- One of two pieces that close round a drone's skid and leg to join them.
- Datum: the crossing of the two tube axes, which are square to each other.
- Both tubes are carbon fibre, 20 mm outside. The skid runs through; the leg ends 10.5 mm from the datum.
- An M3 screw through the skid at the datum, parallel to the closing direction, must keep the skid from turning.
- A 5 g landing puts 307 N into each joint.
- The skid lies level, and the leg leans 20° from upright, across the skid. The ground lies 20 mm below the skid's axis, and nothing may reach it.
- Mud, wet crops and chemicals; repaired with hand tools.
- 3,200 a year.

Both halves can be the same piece if each is symmetrical about the leg, so one mould makes all 3,200. Glass-filled nylon suits the load and doesn't corrode.

The half is a shell about 3 mm thick, 32 mm along the skid and reaching 48 mm up the leg. Two ears 39 mm up take M3 screws and nuts beside the leg. A boss at the datum takes the long screw through the skid.

Each parting face stands back 0.3 mm. The halves are then 0.6 mm apart, and the screws squeeze the tubes before the plastic meets.

Ends and ears have 1° of draft, and the screw holes widen toward the outside, so the piece leaves the mould cleanly. The boss ends 13.5 mm from the axis and points sideways, 20° off level, so its screw and nut stay well above the ground. The shell comes nearest: it reaches 13 mm below the axis, which leaves 7 mm.

CAD program (CadQuery, mm):

```python
"""Tee half."""

import math

import cadquery as cq

CLEAR = {3: 3.4, 4: 4.5, 5: 5.5}
GEAR_TUBE = 20
TEE_D, TEE_HALF, TEE_H, TEE_GAP, TEE_DRAFT = 26, 16, 48, 0.6, 1
TEE_EAR_AT, TEE_EAR_R, TEE_EAR_T, TEE_BOSS_D = (16.5, 39), 4.5, 4, 7.5


def cone(at, r1, r2, length):
    return cq.Workplane(obj=cq.Solid.makeCone(r1, r2, length, cq.Vector(*at), cq.Vector(1, 0, 0)))


face, r = TEE_GAP / 2, TEE_D / 2
body = (
    cq.Workplane("XZ")
    .circle(r)
    .extrude(TEE_HALF + 1, both=True)
    .union(cq.Workplane("XY").circle((TEE_D - 0.4) / 2).extrude(TEE_H + 1))
)

# the ends, with their draft
ends = (
    cq.Workplane("YZ")
    .workplane(offset=face)
    .center(0, (TEE_H - r - 2) / 2)
    .rect(2 * TEE_HALF, TEE_H + r + 2)
    .extrude(TEE_D, taper=TEE_DRAFT)
)
ears = (
    cq.Workplane("YZ")
    .workplane(offset=face)
    .center(0, TEE_EAR_AT[1])
    .slot2D(2 * TEE_EAR_AT[0] + 2 * TEE_EAR_R, 2 * TEE_EAR_R)
    .extrude(TEE_EAR_T, taper=TEE_DRAFT)
)
boss_r, boss_h = TEE_BOSS_D / 2 + 0.4, r + 0.5 - face
boss = cone((face, 0, 0), boss_r, boss_r - boss_h * math.tan(math.radians(2 * TEE_DRAFT)), boss_h)

body = (
    body.intersect(ends)
    .union(ears)
    .union(boss)
    .cut(cq.Workplane("XZ").circle(GEAR_TUBE / 2).extrude(TEE_D, both=True))
    .cut(cq.Workplane("XY").circle(GEAR_TUBE / 2).extrude(2 * TEE_H))
)
for y, z in ((0, 0), TEE_EAR_AT, (-TEE_EAR_AT[0], TEE_EAR_AT[1])):
    body = body.cut(cone((0, y, z), CLEAR[3] / 2, CLEAR[3] / 2 + 0.2, r + 1))

result = body
```
